Design the jaw for a pair of hand-set log tongs. Two identical jaws, one turned over, cross on a 12 mm bolt, which is the datum. A link pulls on a second 12 mm bolt, 63 mm up the tail. Washers of 24 mm bear on the tail. The neighbouring plate is 1.3 mm away, and the two share 17.5 mm of bolt ahead of its full thread.

At 77.3° from vertical another link's edge, 13 mm outside the centre line down to 71 mm below the datum, must stop the jaw, with the tips at least 350 mm apart. The link then pulls 7.6 kN at 25° to the tail, and the tip carries 1.67 kN of log. Nothing may yield at 1.5 times this.

Logs measure 150 to 350 mm and must not roll. The user spreads the jaws with gloved hands, needing 95 x 20 mm for the fingers. Limit: 0.9 kg. Outdoor use, to -20 °C; 8,000 a year.

The tail decides the material. At 26 mm wide it seats the washers, and its outer edge runs on to meet the link. Beside the 12.5 mm centre hole, in-plane bending gives 256 MPa, direct pull 64 and the sideways offset 222: 542 MPa in all. S355 would yield. Wear plate of 450 HB holds about 1,200 MPa and gives a hard tip without a quench.

It is 8 mm thick, laser-cut in one outline and powder coated. The jaw weighs 0.81 kg; 10 mm plate would make it 1.0 kg.

The tip sits 228.5 mm down and 82.5 mm inward, so the pair opens to 410 mm. The hook reaches under small logs, and its edge is rounded only 0.5 mm so that it bites. Four teeth grip only thinner poles; the tips resist rolling. The arm bulges outward to make room for a curved hand slot, 106 x 22.5 mm. Toughness at -20 °C must be certified with the plate.

The model, in CadQuery:

```python
"""Jaw."""

import math

import cadquery as cq

PLATE = 8
TAIL_WIDTH, TAIL_END_R = 26, 14
CENTRES = 63
PIVOT_HOLE = 12.5  # as cut, for M12 with room for the coat
HOLES = [(-CENTRES, 0), (0, 0)]
BACK = [(97, TAIL_WIDTH / 2, 28), (109, 48, 23), (169.5, 52.5, 255), (237.5, 34.5, 29),
        (239.5, -7.5, 50), (267, -38, 22), (266, -56, 35), (257, -77, 29)]
BELLY = [(30, -TAIL_WIDTH / 2, 40), (76, -19.5, 150), (165, -10, 120)]
TIP = (228.5, -82.5)
TIP_R = 0.5
HOOK_R = 40
THROAT_R = 3
TEETH = 4
TOOTH_PITCH = 7.5
TOOTH_HEIGHT = 2.5
TOOTH_R = 0.6
ROW_START = (209.5, -28)
ROW_ANGLE = -30
ROW_LENGTH = 33
SLOT_PATH = [(129, 23.5), (170, 23), (212.5, 14)]
SLOT_WIDTH = 22.5


def strap(width, end_r):
    """The plate of the jaw's tail."""
    middle = cq.Workplane("XY", origin=(-CENTRES / 2, 0, 0))
    blank = middle.box(2 * CENTRES, width, PLATE, centered=(True, True, False))
    return middle.slot2D(CENTRES + 2 * end_r, 2 * end_r).extrude(PLATE).intersect(blank)


def edge(path, start, corners, end):
    """Straight runs from start to end, rounded at each corner."""
    points = [cq.Vector(*p[:2]) for p in (start, *corners, end)]
    for before, corner, after, (_, _, radius) in zip(points, points[1:], points[2:], corners):
        back = (before - corner).normalized()
        ahead = (after - corner).normalized()
        reach = radius / math.tan(back.getAngle(ahead) / 2)
        arc_start = corner + back * reach
        arc_end = corner + ahead * reach
        path = path.lineTo(arc_start.x, arc_start.y).tangentArcPoint(
            (arc_end.x, arc_end.y), relative=False
        )
    return path.lineTo(*end)


def on_row(along, height=0):
    """A point of the tooth row."""
    c, s = math.cos(math.radians(ROW_ANGLE)), math.sin(math.radians(ROW_ANGLE))
    return ROW_START[0] + along * c + height * s, ROW_START[1] + along * s - height * c


def arc_slot(points, width):
    """A round-ended slot along the arc through three points."""
    a, b, c = [cq.Vector(*p) for p in points]
    grip = cq.Edge.makeThreePointArc(a, b, c)
    centre, radius = grip.arcCenter(), grip.radius()

    def side(offset):
        moved = [centre + (p - centre) * ((radius + offset) / radius) for p in (a, b, c)]
        return [(p.x, p.y) for p in moved]

    outer, inner = side(width / 2), side(-width / 2)
    return (
        cq.Workplane("XY")
        .moveTo(*outer[0])
        .threePointArc(outer[1], outer[2])
        .tangentArcPoint(inner[2], relative=False)
        .threePointArc(inner[1], inner[0])
        .tangentArcPoint(outer[0], relative=False)
        .close()
        .extrude(PLATE)
    )


teeth = [(*on_row(i * TOOTH_PITCH / 2, i % 2 * TOOTH_HEIGHT), TOOTH_R) for i in range(2 * TEETH + 1)]
throat = on_row(ROW_LENGTH)

outline = cq.Workplane("XY").moveTo(0, TAIL_WIDTH / 2)
outline = edge(outline, (0, TAIL_WIDTH / 2), BACK, TIP)
outline = outline.radiusArc(throat, -HOOK_R)
outline = edge(outline, throat, (BELLY + teeth)[::-1], (0, -TAIL_WIDTH / 2))

jaw = (
    outline.close()
    .extrude(PLATE)
    .edges(cq.selectors.NearestToPointSelector((*TIP, PLATE / 2)))
    .fillet(TIP_R)
    .edges(cq.selectors.NearestToPointSelector((*throat, PLATE / 2)))
    .fillet(THROAT_R)
    .union(strap(TAIL_WIDTH, TAIL_END_R))
    .cut(arc_slot(SLOT_PATH, SLOT_WIDTH))
    .cut(cq.Workplane("XY").pushPoints(HOLES).circle(PIVOT_HOLE / 2).extrude(PLATE))
)

result = jaw
```
